- 50,000 a year, one for each hand-held lab pipette. The part clamps the removable tip holder to the handle, and technicians in gloves undo it without tools.
- Datum: the handle spigot's end face, heights upward, on the spigot's axis.
- Handle: the spigot has an M17 × 1 external thread from 0 to 8 mm, then a 16.3 mm neck up to the handle's underside at 10.5 mm.
- Tip holder: its flange, 15.6 mm across and 2 mm thick, lies against the spigot's end, from -2 to 0. Below the flange its body is 14.2 mm across. The holder is put in from above, narrow end first.
- Room: the ejector's head slides past 10.8 mm from the axis.
- Load: up to 30 N downward through the flange when the thumb reaches the end of its push.
- Wiped with 70% ethanol, and autoclaved at 121 °C for 20 minutes.

A gloved hand has to clamp a flange on a threaded spigot, and the clamp goes through the autoclave. I chose a fluted ring nut in PVDF, which takes both steam and ethanol. It is injection moulded, with an unscrewing core for the M17 × 1 thread.

- **Lip:** 2.5 mm thick with a 14.4 mm bore, so the 14.2 mm body passes and the flange is caught. They overlap on about 26 mm², and 30 N / 26 = 1.2 MPa is light for PVDF.
- **Thread:** 7.7 mm long, with a counterbore above it. The spigot's thread runs 1.3 mm further than the nut's, so the flange is tight before the thread runs out.
- **Outside:** 21 mm across, which leaves 0.3 mm to the ejector's head. At 12.7 mm high, it ends 2.3 mm below the handle.
- **Grip:** 16 flutes, about 0.6 mm deep, give gloved fingers a hold. They leave 1.3 mm of wall outside the thread. They widen slightly downward and run out on the bevel at the bottom, so they draw straight from the mould.

CAD program (CadQuery, mm):

```python
"""Connecting nut. Heights are from its underside, which is 4.5 mm below the spigot's end face when the flange is clamped."""

from math import radians, tan
import cadquery as cq

DRAFT = 0.55
LEAN = tan(radians(DRAFT))
SPIGOT_D = 17
CUP_D = 14.2
FLANGE_D = 15.6
NUT_D, NUT_H, NUT_LIP, NUT_FLUTES = 21, 12.7, 2.5, 16
NUT_THREAD_Z = (NUT_LIP + 1, NUT_H - 1.5)  # counterbored above, so that the flange is clamped before the thread ends


def drafted(d, h):
    """A round core or boss of diameter d at its foot that narrows upward."""
    return cq.Solid.makeCone(d / 2, d / 2 - LEAN * h, h)


r, bore, room = NUT_D / 2, CUP_D / 2 + 0.1, FLANGE_D / 2 + 0.15
thread, (low, high) = SPIGOT_D / 2, NUT_THREAD_Z
nut = (
    cq.Workplane("XZ")
    .polyline([
        (bore, 0), (r - 1.5, 0), (r - 0.1, 2.6), (r, NUT_H), (thread + 0.3, NUT_H), (thread + 0.2, high + 0.2),
        (thread, high), (thread, low), (room + 0.05, low), (room, NUT_LIP), (bore + 0.05, NUT_LIP),
    ])
    .close()
    .revolve(360, (0, 0, 0), (0, 1, 0))
)

# round the outer rim at the top, then both edges of the bevel at the bottom
nut = nut.edges("%CIRCLE").edges(cq.selectors.RadiusNthSelector(-1)).fillet(0.3)
nut = (
    nut.edges("%CIRCLE")
    .filter(lambda e: e.radius() > r - 1.6 and e.Center().z < 3)
    .fillet(0.5)
)

flute = drafted(3.2, NUT_H + 1)
flutes = (
    cq.Workplane("XY")
    .polarArray(r + 0.9, 180 / NUT_FLUTES, 360, NUT_FLUTES)
    .eachpoint(lambda loc: flute.moved(loc))
)

result = nut.cut(flutes)
```
